- Inside a helium-neon laser tube, this part guides the discharge and alone sets the distance between the mirrors.
- Datum: the rear mirror's face, on the beam axis. The front mirror's face is at 127 mm. Springs press both 12 mm mirrors on with about 4 N.
- Rear neck: borosilicate, 12.1 mm bore, to 16 mm. It must hold this part and be sealed to it ahead of the anode, so that no discharge passes outside. Front neck: same bore, from 120 mm; here the part must slide.
- Anode: a 1 mm pin from one side at 4 mm, its tip 3 mm from the axis. The discharge must leave into the bulb ahead of the heater.
- Heater: wound on from 34 to 102 mm, up to 140 °C. It tunes the length.
- Beam: up to about 0.73 mm across.
- 4 mbar helium-neon; 200 °C bake.
- 2,000 a year.

Because the mirrors rest on it, the rod's length is the laser's length. At 127 mm the modes are 3×10⁸ / (2 × 0.127) = 1.18 GHz apart. The ends are ground square, since they also set the mirrors' angle.

It is drawn borosilicate capillary, the same glass as the neck, so the two can be fused and cool without a mismatch. It grows 127 mm × 3.3×10⁻⁶ = 0.42 µm/K, which the heater uses for tuning.

The outside is centreless ground to 12.06 mm, 0.04 mm under the neck bore, as drawing alone holds it only to about 0.1 mm. The front end can therefore slide as the rod grows about 0.05 mm between 20 and 140 °C.

The 1.4 mm bore leaves about 0.3 mm round the beam. Two 1.6 mm cross holes run from one side into the bore. The one at 4 mm takes the anode pin with 0.3 mm all round. The one at 106 mm opens into the bulb, between the heater and the front neck.

The model, in build123d:

```python
"""Bore rod."""

from build123d import *

TAIL = -77
ROD_D, ROD_BORE, ROD_L, CROSS_HOLE = 12.06, 1.4, 127, 1.6
MIRROR_T = 3
SPRING_L = 6
ROD_Z = TAIL + SPRING_L + MIRROR_T
ANODE_Z = -64
OUTLET_Z = 38
UP = (Align.CENTER, Align.CENTER, Align.MIN)
CUT = Mode.SUBTRACT


def ring(outer, bore, length):
    with BuildPart() as part:
        Cylinder(outer / 2, length, align=UP)
        if bore:
            Hole(bore / 2)
    return part.part


with BuildPart() as rod:
    add(ring(ROD_D, ROD_BORE, ROD_L))
    with Locations((0, 0, ANODE_Z - ROD_Z), (0, 0, OUTLET_Z - ROD_Z)):  # the discharge enters and leaves here
        Cylinder(CROSS_HOLE / 2, ROD_D, rotation=(90, 0, 0), align=UP, mode=CUT)

result = rod.part
```
